- Holds a wide-angle camera in the sloping nose of an outdoor robot, and is the visible trim round its lens.
- Datum: outer face of the nose wall, on the camera's axis.
- The wall is moulded plastic, 3 mm thick, with a 36.4 mm hole.
- The camera comes from inside. Its 44 mm flange bears on the wall's back, and its M36 x 1 thread stands 6 mm out in front.
- The lens dome reaches 9 mm out and needs a wide view.
- Must be tightened from outside, without marking the wall.
- Rain, sun, cleaning agents.
- Yearly need: 60.

This is a ring nut that people see. I turn it from C360 brass, which threads cleanly and takes chrome plating.

The M36 x 1 thread runs through its full 7 mm, so it covers the camera's 6 mm of thread and stays below the dome. The outside is 52 mm, which leaves a bearing face nearly 8 mm wide round the hole and spreads the clamping on plastic. From 3 mm up the outside tapers to 44 mm, which makes the rim look slimmer but doesn't widen the lens's view. That is set by the thread's top edge, 2 mm below the top of the dome: from a point on the axis level with the wall's face it leaves about 136 degrees free, and more from further out.

Four notches, 3 mm wide on a 46 mm circle, take a pin spanner. They start above the lower 3 mm, so a pin that sits in its notch can't touch the painted wall.

The circle is that small because of the taper. On a 50 mm circle the notches would run out through the tapered rim and be only 1 mm deep at the pins' middle, so a pin could slide off outward and mark the wall. On 46 mm they are 3 mm deep in the middle and closed all round, by a wall at least 1.5 mm high.

The model, in build123d:

```python
"""Bezel."""

import math
from build123d import *

def polar(r, degrees):
    return (r * math.cos(math.radians(degrees)), r * math.sin(math.radians(degrees)))


def circle_of(d, count, start=0):
    return [polar(d / 2, start + 360 * k / count) for k in range(count)]


def level(z):
    return Plane.XY.offset(z)


def figure(plane, corners, inset=0):
    """A sketch through corners, drawn inset smaller all round."""
    points = [Vector(*c[:2]) for c in corners]
    hand = math.copysign(1, sum(a.cross(b).Z for a, b in zip(points, points[1:] + points[:1])))
    turns = []
    for k, corner in enumerate(corners):
        come, go = (points[k] - points[k - 1]).normalized(), (points[(k + 1) % len(points)] - points[k]).normalized()
        turn, size = math.atan2(come.cross(go).Z, come.dot(go)), corner[2] if len(corner) > 2 else 0
        tip = points[k] + (Vector(-come.Y, come.X) - come * math.tan(turn / 2)) * inset * hand
        run = max(size - inset * hand * math.copysign(1, turn), 0) * math.tan(abs(turn) / 2) if size > 0 else -size
        turns.append((tip - come * run, come if size > 0 else None, tip + go * run))
    with BuildSketch(plane) as sketch:
        with BuildLine():
            for k, (start, heading, end) in enumerate(turns):
                if (start - turns[k - 1][2]).length > 1e-6:
                    Line(turns[k - 1][2], start)
                if (end - start).length > 1e-6:
                    Line(start, end) if heading is None else TangentArc(start, end, tangent=heading)
        make_face()
    return sketch.sketch


def discs(plane, d, at=((0, 0),)):
    with BuildSketch(plane) as sketch:
        with Locations(*at):
            Circle(d / 2)
    return sketch.sketch


def cut(sketch, amount, both=False):
    extrude(sketch, amount, both=both, mode=Mode.SUBTRACT)


def turned(profile, mode=Mode.ADD):
    revolve(figure(Plane.XZ, profile), Axis.Z, mode=mode)


BEZEL, BEZEL_NOTCHES, NOTCH_W, NOTCH_Z = [(18, 0), (26, 0), (26, 3), (22, 7), (18, 7)], circle_of(46, 4, 45), 3, 3  # M36 x 1 inside; notches for a pin spanner, far enough in that the taper leaves them closed all round

with BuildPart() as bezel:
    turned(BEZEL)
    cut(discs(level(NOTCH_Z), NOTCH_W, BEZEL_NOTCHES), 4)

result = bezel.part
```
